Design the rail that joins front to rear along each top side of a bar trolley's frame. Measure from the middle of its length.

- **Ends:** a corner connector at each end, with a 30 mm square shoulder and a 27 mm square spigot, 38 mm long. The spigots are driven in. The shoulders face each other 546 mm apart.
- **Above:** a sheet worktop lies flat on the rail. Under it, 188 mm towards the rear and 2 mm outboard of the centre line, hangs an M4 nut on a 12 mm washer, 7 mm deep in all. It is already tight when the worktop is lowered.
- **Below:** a side panel's flange, held by two 4 mm blind rivets on the centre line, 120 mm either side of the middle.

The worst load is 200 N from a shelf, pressing down at the nut. The rail gets wet with drinks and cleaner. We need 200 a year, for left and right sides.

The spigots call for a 30 mm square tube with 1.5 mm walls. I take 6063-T6, sawn to 546 mm, drilled in a jig and anodised against spills. At 200 a year, stock tube needs no tooling.

The worktop must lie flat, so its nut has to sink into the tube. A 12 mm washer standing 2 mm off centre needs at least 16 mm; the hole is 18 mm. I drill it at both +188 and -188 mm, so the rail can't be fitted the wrong way round and one part serves both sides.

The underside has two 4.1 mm holes for the panel's rivets.

The weakest section is at an 18 mm hole, where the section modulus falls from 1,548 to about 945 mm³. With 200 N there, 85 mm from the end, the moment is 14.4 N·m and the stress 15 MPa. That is far below the alloy's strength.

The part in FreeCAD (millimetres):

```python
"""Side head rail."""

import FreeCAD as App
import Part
from FreeCAD import Vector

UP, DOWN = Vector(0, 0, 1), Vector(0, 0, -1)
RIVET_D = 4
RIVET_PLAY = 0.1
RIVET_HOLE = RIVET_D + RIVET_PLAY
DEPTH = 650
TUBE, TUBE_R = 30, 1
TUBE_WALL = 1.5
FRAME_Y = DEPTH / 2 - 3  # outer faces
POST_Y = FRAME_Y - TUBE / 2  # centre lines
NODE = 34  # from a corner connector's middle to the tube's end
SIDE_RAIL_L = 2 * (POST_Y - NODE)
RAIL_RIVETS = (-120, 120)  # along side rails, from their middles
SHELF_STUD_Y = 188
NUT_ROOM = 18  # holes that clear the washers and the flanges of the weld studs


def holes(points, d, way=UP, depth=20):
    """Round holes along way, that reach depth to both sides of their points."""
    return [Part.makeCylinder(d / 2, 2 * depth, p - way * depth, way) for p in points]


def row(places, wall, d):
    return [(x, wall, d) for x in places]


def hole_mouth(x, wall):
    return Vector(x, 0, 0) + wall * (TUBE / 2)


def frame_tube(length, drilled):
    tube = Part.makeBox(length, TUBE, TUBE, Vector(-length / 2, -TUBE / 2, -TUBE / 2))
    tube = tube.makeFillet(TUBE_R, [e for e in tube.Edges if e.BoundBox.XLength > length / 2])
    inside = TUBE - 2 * TUBE_WALL
    cuts = [Part.makeBox(length + 2, inside, inside, Vector(-length / 2 - 1, -inside / 2, -inside / 2))]
    for x, wall, d in drilled:
        cuts += holes([hole_mouth(x, wall)], d, wall, 2 * TUBE_WALL)
    for c in cuts:
        tube = tube.cut(c)
    return tube


result = frame_tube(SIDE_RAIL_L, row((-SHELF_STUD_Y, SHELF_STUD_Y), UP, NUT_ROOM) + row(RAIL_RIVETS, DOWN, RIVET_HOLE))
Part.show(result)
```
